This shell covers a robot's head and carries its cameras, for three robots a year, outdoors. Measured from the point where a lidar's axis meets the flat head plate, the lidar is 103 mm across and 72 mm high and must see forward; the plate has screw holes 74 mm behind, 34 mm to either side, and one 92 mm behind. Two eye cameras with 30 mm barrels look forward 60 mm to either side and 133 mm up, a brow camera 20 mm wide looks out between 167 and 247 mm up, and a jaw guard, with the ear units on top of it, bears on both temples, 236 mm apart, held on each side by six screws on a 116 mm circle centred 50 mm behind and 122 mm up; cables must be reached from outside. Each eye camera is held by four screws on a 44 mm circle, at 45° to the upright, and the brow camera by four, 16 mm to either side, at 172 and 252 mm up.

A rounded closed shell with flats for its instruments would need a costly mould, so it is sintered in PA12 in one piece and painted.

The body is a ball of 146 mm radius with a raised crest, which gives the brow camera its height. The wall is 3 mm, stiff enough in a curved shell. Screws need more, so face, temples and nape are flat and 6 mm thick, and the floor is 9 mm. All have 2.8 mm pilot holes for 3.5 mm tapping screws, and no inserts are needed.

The mouth is open to 78 mm above the plate, 6 mm over the lidar, with about 5 mm at its sides. The lower front corners are cut away so that it sees past the cheeks. The eyes have 32 mm holes and the brow a slot 22 mm wide.

Holes of 90 mm in the temples pass the ears' cables. A 140 mm opening in the nape, with three pilot holes for a lid, lets a hand reach the plugs.

The part in CadQuery (millimetres):

```python
"""Skull. It faces -x, with z up; the lidar's axis meets the head plate at (-22, 0, 58)."""

import math
import cadquery as cq


def spoke(radius, angle, about=(0, 0)):
    return about[0] + radius * math.cos(math.radians(angle)), about[1] + radius * math.sin(math.radians(angle))


def bolt_circle(d, count, start=0, about=(0, 0)):
    return [spoke(d / 2, start + 360 * k / count, about) for k in range(count)]


def grid(xs, ys):
    return [(x, y) for x in xs for y in ys]


def both(*sizes):
    return [sign * size for size in sizes for sign in (-1, 1)]


def shifted(points, at):
    return [(at[0] + x, at[1] + y) for x, y in points]


PILOT_D = 2.8
HEAD_FLOOR = 58
SKULL_AT = (28, 180)
SKULL_R = 146
CREST_R = 163
CREST_HALF = 35
FACE_X = -72
TEMPLE_Y = 118
NAPE = 102
NAPE_SLOPE = 27
LID_HOLES = [(-46, -68), (46, -68), (0, 86)]
SKULL_HOLES = [(52, -34), (52, 34), (70, 0)]
LIDAR_X = -22
LIDAR_HIGH = 72
EYES, EYE_HOLES, BROW_Z, BROW_HOLES = grid(both(60), [191]), bolt_circle(44, 4, 45), 280, grid(both(16), (-50, 30))
EAR_HOLES = bolt_circle(116, 6)


def holes(points, d, z0, z1, plane="XY"):
    """Cylinders at points, from z0 to z1 above the plane."""
    return cq.Workplane(plane).workplane(offset=z0).pushPoints(points).circle(d / 2).extrude(z1 - z0)


def nape_plane():
    x, z = spoke(NAPE, -NAPE_SLOPE, SKULL_AT)
    return cq.Plane(origin=(x, 0, z), xDir=(0, 1, 0), normal=(x - SKULL_AT[0], 0, z - SKULL_AT[1]))


def skull_body(wall):
    """A ball with a crest, flat at face, nape, temples and floor; with a wall, the room inside."""
    x, z = SKULL_AT
    flat, crest_r, floor = 2 * wall, CREST_R - wall, HEAD_FLOOR + 3 * wall
    ball = cq.Workplane(cq.Plane(origin=(x, 0, z), xDir=(0, 0, -1), normal=(0, -1, 0))).sphere(SKULL_R - wall)
    crest = (
        cq.Workplane("XZ")
        .moveTo(FACE_X - 10, z)
        .lineTo(x + crest_r, z - 1)
        .lineTo(x + crest_r, z)
        .threePointArc(spoke(crest_r, 45, SKULL_AT), (x, z + crest_r))
        .lineTo(FACE_X - 10, z + crest_r)
        .close()
        .extrude(CREST_HALF - wall, both=True)
    )
    bounds = cq.Workplane("XY", origin=(FACE_X + flat, 0, floor)).box(
        300 - FACE_X - flat, 2 * (TEMPLE_Y - flat), 400 - floor, centered=(False, True, False)
    )
    nape = cq.Workplane(nape_plane()).workplane(offset=-flat).rect(400, 400).extrude(100 + flat)
    return ball.union(crest).intersect(bounds).cut(nape)


outside, room = skull_body(0), skull_body(3)

mouth = (
    cq.Workplane("XY", origin=(0, 0, HEAD_FLOOR))
    .polyline([(-90, 58), (LIDAR_X + 56, 56), (LIDAR_X + 56, -56), (-90, -58)])
    .close()
    .extrude(LIDAR_HIGH + 6)
    .edges("|Z and >X")
    .fillet(50)
)
jaw = (
    cq.Workplane("XZ")
    .polyline([(-90, HEAD_FLOOR), (-6, HEAD_FLOOR), (-40, 104), (-90, 112)])
    .close()
    .extrude(130, both=True)
    .edges(cq.selectors.NearestToPointSelector((-40, 0, 104)))
    .fillet(20)
)
brow = (
    cq.Workplane("YZ", origin=(FACE_X, 0, BROW_Z - 15))
    .rect(22, 82)
    .extrude(10)
    .edges("|X")
    .fillet(4)
)
face_holes = [hole for eye in EYES for hole in shifted(EYE_HOLES, eye)] + shifted(BROW_HOLES, (0, BROW_Z))

skull = (
    outside.cut(room)
    .cut(mouth)
    .cut(jaw)
    .cut(holes(EYES, 32, FACE_X, FACE_X + 40, "YZ"))
    .cut(brow)
    .cut(holes(face_holes, PILOT_D, FACE_X, FACE_X + 10, "YZ"))
    .cut(holes(grid(both(78), [140]), 14, FACE_X, FACE_X + 3, "YZ"))  # microphone dimples
    .cut(holes([(0, 0)], 140, -10, 0, nape_plane()))
    .cut(holes(LID_HOLES, PILOT_D, -12, 0, nape_plane()))
)
for tilt in both(25, 45):  # screw dimples
    across, up = math.sin(math.radians(tilt)), math.cos(math.radians(tilt))
    plane = cq.Plane(origin=(SKULL_AT[0], 0, SKULL_AT[1]), xDir=(1, 0, 0), normal=(0, across, up))
    skull = skull.cut(holes([(0, 0)], 9, SKULL_R - 1.5, SKULL_R, plane))
for sign in (-1, 1):
    skull = skull.cut(holes([SKULL_AT], 90, sign * (TEMPLE_Y - 10), sign * TEMPLE_Y, "XZ"))
    skull = skull.cut(holes(shifted(EAR_HOLES, SKULL_AT), PILOT_D, sign * (TEMPLE_Y - 10), sign * TEMPLE_Y, "XZ"))
skull = skull.cut(holes(SKULL_HOLES, PILOT_D, HEAD_FLOOR, HEAD_FLOOR + 14))

result = skull
```
